Two legs of a motion base hang their upper pivot shafts in this block under the platform. Datum is the block's middle at shaft height. The level shafts lie 120 mm to each side. Their 110 mm bearings stand at 144 to 169 mm, outward and inward, each with a 110 mm seal in the same bore at 133.5 to 143.5 mm. Outside the outer ones come caps with a 138 mm flange, seated at 174 mm on twelve M6 screws on a 125 mm circle; a 114 mm circlip with its outer flank at 181.8 mm backs the inner ones. A cover lies on the block's outer face at 190 mm, held by two M10 screws midway between the shafts, 42 and 92 mm below them. A plate lies on top at 165 mm, with ten M16 threads at 218 mm to each side, 80 mm apart, and two 16 mm dowels at 150 mm. Each joint, 10 mm outward of the middle, sweeps a 77 mm radius. Its leg, 88 mm wide, swings 46° inward and far out sideways. Each leg brings 102 kN, up to 73 kN of it along the shaft. 180 a year.

The legs need the sides open, so the block is two walls under a flange, with one wide window between them. A weldment would put seams right beside the bearings. At 180 a year a pattern pays, so it is sand cast in steel, with 1° of draft and large radii.

The window is about 266 mm wide at shaft height and 100 mm high above it, 23 mm more than the joints sweep. The walls are some 57 mm thick. The outer one goes down to 115 mm below the shafts. The inner one stops at 72 mm: at 46° inward, with no sideways swing, the leg then passes its edge by about 4 mm, and a wall as deep as the outer one would be hit. With the leg far out sideways as well, only about 1.5 mm is left at the wall's round corner. Cast faces of this size may each lie some 3 mm out, which together takes about 4 mm, so as drawn the leg can hit the inner wall. That wall's edge toward the window must get a 5 mm chamfer at 45°, along the underside, round both corners and up the sides, milled to measure from the bores; nearly 5 mm is then left at worst.

The flange is 420 x 474 mm. Two strips milled under it at 114 mm give the M16 heads a flat seat. The bearing bores are ground in line through both walls at 110.03 mm, so the rings can slide while the caps set them. The outer wall is sunk to 140 mm for the caps' flanges.

The model, in FreeCAD:

```python
"""Upper block."""

import FreeCAD as App
import Part
from FreeCAD import Vector
from math import cos, radians, sin, tan

UPPER_Y = 120
EDGE = 1
SLIP = 0.03
PITCHES = {3: 0.5, 4: 0.7, 5: 0.8, 6: 1, 8: 1.25, 10: 1.5, 12: 1.75, 16: 2, 20: 2.5, 24: 3}
CLEARANCE = {3: 3.4, 4: 4.5, 5: 5.5, 6: 6.6, 8: 9, 10: 11, 12: 13.5, 16: 17.5, 20: 22, 24: 28}


class Bearing:
    def __init__(self, bore, outside, width):
        self.bore = bore
        self.outside = outside
        self.width = width


def circle_of(diameter, count, start=0):
    return [(diameter / 2 * cos(radians(start + 360 * k / count)), diameter / 2 * sin(radians(start + 360 * k / count))) for k in range(count)]


def both_sides(places):
    return [(x, side * y) for x, y in places for side in (1, -1)]


SHAFT_BEARING = Bearing(70, 110, 25)
DRAFT, CAST_ROUND = 1, 4
DOWEL_D = 16
DOWEL_DEEP = 30
SPAN_AT, BLOCK_WINDOW, BLOCK_X = 144, 132, 190  # from the block's middle: the upper shaft's shoulders; inner and outer faces of the walls
SHIM = Bearing(90.2, 109.8, 1)  # DIN 988 90 x 110
BEARING_CAP_T, BLOCK_CLIP, BLOCK_CLIP_GROOVE = 9, Bearing(99, 114, 2.8), 3  # heavy spiral retaining ring for a 110 bore; its groove's flank yields at 200 kN
CUP_BACK = SPAN_AT + SHAFT_BEARING.width
BLOCK_CLIP_AT = CUP_BACK + BEARING_CAP_T + SHIM.width
CLIP_FLANK = BLOCK_CLIP_AT + BLOCK_CLIP.width  # the groove's outer flank, on which the circlip bears
SETTING_SPIGOT = 5
SETTING_SINK_D = 140
SETTING_SCREWS = circle_of(125, 12, 15)
SETTING_TAP = 14
SETTING_SEAT_AT = CUP_BACK + SETTING_SPIGOT
BLOCK_Y, BLOCK_UNDER, BLOCK_TOP, BLOCK_FLANGE_X, BLOCK_FLANGE_Y = 197, 112, 165, 210, 237
BLOCK_OUTER_Z, BLOCK_INNER_Z, BLOCK_ROUND, WINDOW_TOP, WINDOW_ROUND, BLOCK_BORE_END = -115, -72, 60, 100, 70, 110
BLOCK_SCREWS, BLOCK_SEAT_Y, BLOCK_SEAT_Z, BLOCK_DOWELS = both_sides([(x, 218) for x in (-160, -80, 0, 80, 160)]), 203, 114, [(0, 150), (0, -150)]
COVER_SCREWS_Z = (-42, -92)


def dowel_hole():
    """Reamed to its depth; the smaller drill before the reamer went a little deeper."""
    return through(DOWEL_D, DOWEL_DEEP).fuse(blind(DOWEL_D - 0.5, DOWEL_DEEP + 1))


def turned(points):
    """A solid of revolution about z from (radius, z) points."""
    corners = [Vector(r, 0, z) for r, z in points]
    return Part.Face(Part.makePolygon(corners + corners[:1])).revolve(Vector(0, 0, 0), Vector(0, 0, 1), 360)


def blind(d, depth):
    """A drilled hole from z = 0 down, with the drill's point."""
    return turned([(0, 0), (d / 2, 0), (d / 2, -depth), (0, -depth - 0.3 * d)])


def tap_drill(d, pitch=None):
    return round(d - (pitch or PITCHES[d]) + 0.001, 1)


def drill_depth(d, depth):
    return depth + 2.5 * PITCHES[d]


def tapped(d, depth):
    """A blind tapped hole from z = 0 down: the thread, and the core hole under it."""
    return through(d, depth).fuse(blind(tap_drill(d), drill_depth(d, depth)))


def through(d, depth):
    """A plain hole from z = 0 down."""
    return Part.makeCylinder(d / 2, depth, Vector(0, 0, -depth))


def seat(d, depth, lead=EDGE):
    """A bore from z = 0 down, with a lead-in."""
    return turned([(0, 0), (d / 2 + lead, 0), (d / 2, -lead), (d / 2, -depth), (0, -depth)])


def on_top(places, z):
    return [App.Placement(Vector(x, y, z), App.Rotation()) for x, y in places]


def facing(origin, way):
    """A place whose z points the given way."""
    return App.Placement(Vector(*origin), App.Rotation(Vector(0, 0, 1), Vector(*way)))


def cut(shape, tool, places):
    return shape.cut([tool.transformed(place.toMatrix()) for place in places])


def outline(corners):
    """A closed wire in XY through corners given as (x, y, radius)."""
    points = [Vector(x, y, 0) for x, y, radius in corners]
    spans = []
    for k, (x, y, radius) in enumerate(corners):
        point = points[k]
        back = (points[k - 1] - point).normalize()
        ahead = (points[(k + 1) % len(points)] - point).normalize()
        half_angle = back.getAngle(ahead) / 2
        reach = radius / tan(half_angle)
        middle = point + (back + ahead).normalize() * (radius / sin(half_angle) - radius)
        spans.append((point + back * reach, middle, point + ahead * reach))
    edges = []
    for k, (first, middle, last) in enumerate(spans):
        edges.append(Part.LineSegment(spans[k - 1][2], first).toShape())
        if corners[k][2]:
            edges.append(Part.Arc(first, middle, last).toShape())
    return Part.Wire(edges)


def arch(half, foot, crown, radius, draft):
    """The corners of an outline that stands on y = foot, leans in by the draft and has two round corners at y = crown."""
    lean = abs(crown - foot) * tan(radians(draft))
    return [(-half, foot, 0), (lean - half, crown, radius), (half - lean, crown, radius), (half, foot, 0)]


def block_wall(low, half=BLOCK_Y, radius=BLOCK_ROUND):
    """A wall's outline, blended into the flange."""
    wall = arch(half, BLOCK_UNDER, low, radius, DRAFT)
    face = Part.Face(outline([
        (-half, BLOCK_UNDER, CAST_ROUND),
        *wall[1:3],
        (half, BLOCK_UNDER, CAST_ROUND),
        (half + 10, BLOCK_UNDER, 0),
        (half + 10, BLOCK_UNDER + 10, 0),
        (-half - 10, BLOCK_UNDER + 10, 0),
        (-half - 10, BLOCK_UNDER, 0),
    ]))
    face.Placement = App.Placement(Vector(0, 0, 0), App.Rotation(Vector(1, 1, 1), 120))  # x along Y, y along Z
    return face


def flange_outline(inset, z):
    x, y, radius = BLOCK_FLANGE_X - inset, BLOCK_FLANGE_Y - inset, 12 - inset
    wire = outline([(-x, -y, radius), (x, -y, radius), (x, y, radius), (-x, y, radius)])
    return wire.translated(Vector(0, 0, z))


def block_body(half_x):
    """The block before its holes, at finished size: flange, two walls and the window between them; the walls end half_x from the middle. The pattern adds stock on the faces that are milled."""
    outer, inner = block_wall(BLOCK_OUTER_Z), block_wall(BLOCK_INNER_Z, radius=-BLOCK_INNER_Z)
    window = Part.Face(outline(arch(BLOCK_WINDOW + 3, BLOCK_OUTER_Z - 1, WINDOW_TOP, WINDOW_ROUND, DRAFT)))
    window.Placement = App.Placement(Vector(0, BLOCK_FLANGE_Y, 0), App.Rotation(Vector(1, 0, 0), 90))
    inset = (BLOCK_TOP - BLOCK_UNDER) * tan(radians(DRAFT))
    flange = Part.makeLoft([flange_outline(inset, BLOCK_UNDER), flange_outline(0, BLOCK_TOP)], True, True)
    part = flange.fuse([outer.extrude(Vector(half_x, 0, 0)), inner.extrude(Vector(-half_x, 0, 0))]).removeSplitter()
    return part.cut(window.extrude(Vector(0, -2 * BLOCK_FLANGE_Y, 0))).removeSplitter()


def block_bores(x):
    """A place on each shaft's axis, this far outward of the block's middle; it looks away from the middle."""
    return [facing((x, side * UPPER_Y, 0), (x, 0, 0)) for side in (1, -1)]


SETTING_SEATS = block_bores(SETTING_SEAT_AT)
SETTING_HOLES = [place * hole for place in SETTING_SEATS for hole in on_top(SETTING_SCREWS, 0)]

part = block_body(BLOCK_X)
part = cut(part, through(SETTING_SINK_D, BLOCK_X - SETTING_SEAT_AT), block_bores(BLOCK_X))
for mouth in (SETTING_SEAT_AT, -BLOCK_X):
    part = cut(part, seat(SHAFT_BEARING.outside + SLIP, abs(mouth) - BLOCK_BORE_END), block_bores(mouth))
part = cut(part, through(BLOCK_CLIP.outside, BLOCK_CLIP_GROOVE), block_bores(-CLIP_FLANK))
part = cut(part, tapped(6, SETTING_TAP), SETTING_HOLES)
part = cut(part, through(CLEARANCE[16], BLOCK_TOP - BLOCK_UNDER), on_top(BLOCK_SCREWS, BLOCK_TOP))
strip = Part.makeBox(3 * BLOCK_FLANGE_X, 50, 10, Vector(-1.5 * BLOCK_FLANGE_X, -25, -5))
part = cut(part, strip, on_top([(0, side * (BLOCK_SEAT_Y + 25)) for side in (1, -1)], BLOCK_SEAT_Z - 5))  # the screws' heads seat on these two strips
part = cut(part, dowel_hole(), on_top(BLOCK_DOWELS, BLOCK_TOP))
part = cut(part, tapped(10, 22), [facing((BLOCK_X, 0, z), (1, 0, 0)) for z in COVER_SCREWS_Z])

result = part.removeSplitter()
Part.show(result)
```
